- If an arc burns inside a 12 kV cabinet, hot gas must leave through a vent in the roof, toward the rear and away from the operator in front. Until then this part keeps the vent shut.
- The vent is 500 wide and 180 front to back. Its front edge and middle are the datum.
- The roof has four pilot holes for 4.8 tapping screws, 32 in front of the vent, at 80 and 240 to each side.
- Room on the roof: 360 to each side, and 238 back to the roof's rear edge. Nothing may rise more than 20 above the roof.
- In service no finger may get in (IP2X).
- It should open before the pressure reaches 1 kPa and need not close again.
- Damp indoor air, up to 40 °C.
- Quantity: 600 a year. Dedicated tooling is allowed only above 1,000.

The flap needs to open once, so it can bend instead of having a hinge. It is a flat sheet of 1 mm DC01, 540 x 244, laser cut and powder coated. Screws hold it along the front edge only. Gas lifts the free rear edge, and the raised sheet steers the flow backward.

A row of six slots, 70 x 3, sets where it folds. They leave 120 mm of the 540 width to bend. At a yield stress of about 200 MPa that takes 120 x 1² / 4 x 200 = 6 N·m. Pressure on the vent acts 106 mm behind the slots, so 6 / (0.09 m² x 0.106 m) = 0.6 kPa should fold it, and its weight adds 0.1, to be tested. Without slots, folding takes 4.5 times as much.

The slots lie 16 in front of the vent, over solid roof, so they open no way in. The flap overlaps the vent by 20 at the sides and the rear.

CAD program (build123d, mm):

```python
"""Relief flap. Folds up along its slots under an internal arc and throws the gas rearward.
The origin is the middle of the screw line, on top of the roof and 32 in front of the vent; +Y points to the rear."""

from build123d import *

def grid(xs, ys, centre=(0, 0)):
    return [Vector(centre) + (x, y) for x in xs for y in ys]


VENT_T = 1
TAPPING_HOLE = 5.5
HEIGHT = 2250
VENT = (500, 180)
VENT_SCREW_X = (-240, -80, 80, 240)
PLANES = {"x": (Plane.YZ, 1), "y": (Plane.XZ, -1), "z": (Plane.XY, 1)}
ORIGIN = Vector(0, 0)


def circles(d, *centres):
    with BuildSketch() as sketch:
        with Locations(*centres or [ORIGIN]):
            Circle(d / 2)
    return sketch.sketch


def panels(size, *centres, r=0):
    with BuildSketch() as sketch:
        with Locations(*centres or [ORIGIN]):
            RectangleRounded(*size, r) if r else Rectangle(*size)
    return sketch.sketch


def field(x0, x1, y0, y1, r=0):
    return panels((abs(x1 - x0), abs(y1 - y0)), ((x0 + x1) / 2, (y0 + y1) / 2), r=r)


def pad(sketch, axis, start, end, mode=Mode.ADD):
    """Extrudes a sketch between two places on an axis."""
    plane, sign = PLANES[axis]
    extrude(plane.offset(sign * min(start, end)) * sketch, amount=abs(end - start), dir=plane.z_dir * sign, mode=mode)


def cut(sketch, axis="z", start=-HEIGHT, end=HEIGHT):
    pad(sketch, axis, start, end, Mode.SUBTRACT)


with BuildPart() as piece:
    pad(field(-VENT[0] / 2 - 20, VENT[0] / 2 + 20, -12, VENT[1] + 52, r=5), "z", 0, VENT_T)
    cut(circles(TAPPING_HOLE, *grid(VENT_SCREW_X, (0,))) + panels((70, 3), *grid(range(-225, 226, 90), (16,)), r=1))

result = piece.part
```
